On the back of a slide's tool plate, something must hold the flanged end of a piston rod's stem so that it can push and pull the plate without being forced into line.

What it meets, from the centre of the plate's inner face:
- Two #6 screws come through the plate at (7.1, -7.1) and (-7.1, 7.1) mm and reach 7 mm beyond its face.
- The stem has a flange 13.5 mm across and 2.4 mm thick, and a 9.5 mm shank.
- A wear ring, 14.5 mm outside and 0.8 mm thick, lies on each side of the flange.
- The stem needs 0.6 mm of float each way and 0.25 mm endways.
- Retracted, the part enters a slot 25.4 mm wide.

It pulls with 100 N at most, cycling all day, in light oil. Make 1,500 a year.

The plate itself can close the pocket, so one simple block is enough: 22 mm square, which clears the slot by 1.7 mm a side, and 6.35 mm thick.

The pocket is 14.7 mm across, the flange plus 0.6 mm all round. Its depth is 2.4 + 2 x 0.8 + 0.25 = 4.25 mm, so only one size of this part bears on the end play. A 10.7 mm neck passes the shank with the same float. The 2.1 mm shelf that is left takes the pull: 100 N / (π x 14.7 x 2.1) = 1 MPa in shear.

The screws thread straight into the block through its full thickness. That calls for steel: only 0.9 mm stands between each #6-32 thread and the pocket. Free-cutting bar is milled in two set-ups, tumbled and nickel plated against rust.

CAD program (build123d, mm):

```python
"""Coupler housing. The pocket opens at z = 0, against the tool plate."""

from collections import namedtuple
from build123d import *

Thread = namedtuple("Thread", "d pitch drill")
UNC_6 = Thread(3.505, 0.794, 2.7)  # No. 6-32
EDGE = 0.3  # edge break
HOUSING_W, HOUSING_T, COUPLER_SCREW_OFFSET = 22, 6.35, 7.1
STEM_D = 9.5
FLANGE_D, FLANGE_T = 13.5, 2.4
FLOAT, END_PLAY = 0.6, 0.25
RING_T = 0.8
POCKET_D, NECK_D = FLANGE_D + 2 * FLOAT, STEM_D + 2 * FLOAT
POCKET_DEPTH = FLANGE_T + 2 * RING_T + END_PLAY
COUPLER_SCREWS = [(side * COUPLER_SCREW_OFFSET, -side * COUPLER_SCREW_OFFSET) for side in (1, -1)]


def housing_outline():
    with BuildSketch() as outline:
        Rectangle(HOUSING_W, HOUSING_W)
        chamfer(outline.vertices(), EDGE)
    return outline.sketch


with BuildPart() as housing:
    extrude(housing_outline(), HOUSING_T)
    with Locations(Rotation(180, 0, 0)):
        CounterBoreHole(NECK_D / 2, POCKET_D / 2, POCKET_DEPTH)
    by_z = housing.edges().group_by(Axis.Z)
    chamfer(by_z[0] + by_z[-1], EDGE)
    with Locations(*COUPLER_SCREWS):
        Hole(UNC_6.d / 2)

result = housing.part
```
